Twelve a year. The link joins the finger drive of a powered hand to the index and middle fingers, which move as one piece 32 mm wide.

Datum is the drive's cross pin, 4 mm thick and 36 mm long: x along it, y toward the palm, z toward the fingertips. With the hand open, the fingers' 3 mm drive pin lies at y 2.9, z 15.2. To close them by 90° the cross pin draws back 13.3 mm, and the link swings by about 12°.

The fingers turn on a knuckle pin at y −4, z 9 in the open hand. Its head, 5.2 mm across, stands out to x = −17.3. The drive's casing has its palm face at y = 9.75, and the link must pass over it as it draws back.

The greatest pull is 690 N, in a hard pinch.

The pull has to reach both sides of a 32 mm wide finger piece, so the link is a fork: two cheeks, 2.2 mm thick and 32.2 mm apart inside. Two loose straps would carry the same load, but they could pull unevenly. A bridge on the palm side ties them together. It starts at y = 10.8, so it slides over the casing with about 0.7 mm to spare at the tightest point of its swing.

The back edge of each cheek is hollowed with a 6 mm radius round the knuckle pin's head, which stands in the plane of one cheek.

Each cheek takes 345 N. The smallest section is the eye at the drive pin, 6.2 mm wide with a 3.1 mm hole: 345 / (3.1 × 2.2) = 51 MPa. The cross pin's hole is 4.05 mm.

I mill the link in one piece from 303 stainless. The holes are bored right through both cheeks in one setting, so the two pins stay parallel.

CAD program (CadQuery, mm):

```python
"""Yoke link. Pulls the index and middle fingers; drawn with the hand open. The axes point as in the brief, but the cross pin lies at z = 80, not at the origin."""

from math import acos, atan2, cos, hypot, pi, sin
import cadquery as cq

RUN = 0.05
CROSS_PIN_Z = 80
KNUCKLE = (-4, 89)
DRIVE_PIN = (6.9, 6.2)
FINGER_WIDTH = 13.3
FINGER_PITCH = 18.7


def belt(sketch, circles):
    """The outline of a belt laid anticlockwise round circles (x, y, r); a negative radius presses it in from outside."""
    ways = [atan2(b[1] - a[1], b[0] - a[0]) - acos((a[2] - b[2]) / hypot(b[0] - a[0], b[1] - a[1])) for a, b in zip(circles, circles[1:] + circles[:1])]
    for k, (x, y, r) in enumerate(circles):
        sweep = (ways[k] - ways[k - 1]) % (2 * pi) - (2 * pi if r < 0 else 0)
        start, middle, end = [(x + r * cos(ways[k - 1] + sweep * f), y + r * sin(ways[k - 1] + sweep * f)) for f in (0, 0.5, 1)]
        sketch = sketch.lineTo(*start) if k else sketch.moveTo(*start)
        sketch = sketch.threePointArc(middle, end)
    return sketch.close()


pin = (KNUCKLE[0] + DRIVE_PIN[0], KNUCKLE[1] + DRIVE_PIN[1])
inner = (FINGER_PITCH + FINGER_WIDTH) / 2 + 0.1

link = belt(
    cq.Workplane("YZ"),
    [(0, CROSS_PIN_Z, 3.6), (11.8, CROSS_PIN_Z + 0.5, 1.7), (11.8, CROSS_PIN_Z + 3.5, 1.7), (*pin, 3.1), (-5.5, 88.5, -6)],
).extrude(inner + 2.2, both=True)
link = link.cut(cq.Workplane("XY", origin=(0, -10, 70)).box(2 * inner, 20.8, 40, centered=(True, False, False)))
link = link.cut(cq.Workplane("YZ", origin=(-20, 0, CROSS_PIN_Z)).circle((4 + RUN) / 2).extrude(40))
link = link.cut(cq.Workplane("YZ", origin=(-20, *pin)).circle(3.1 / 2).extrude(40))

result = link
```
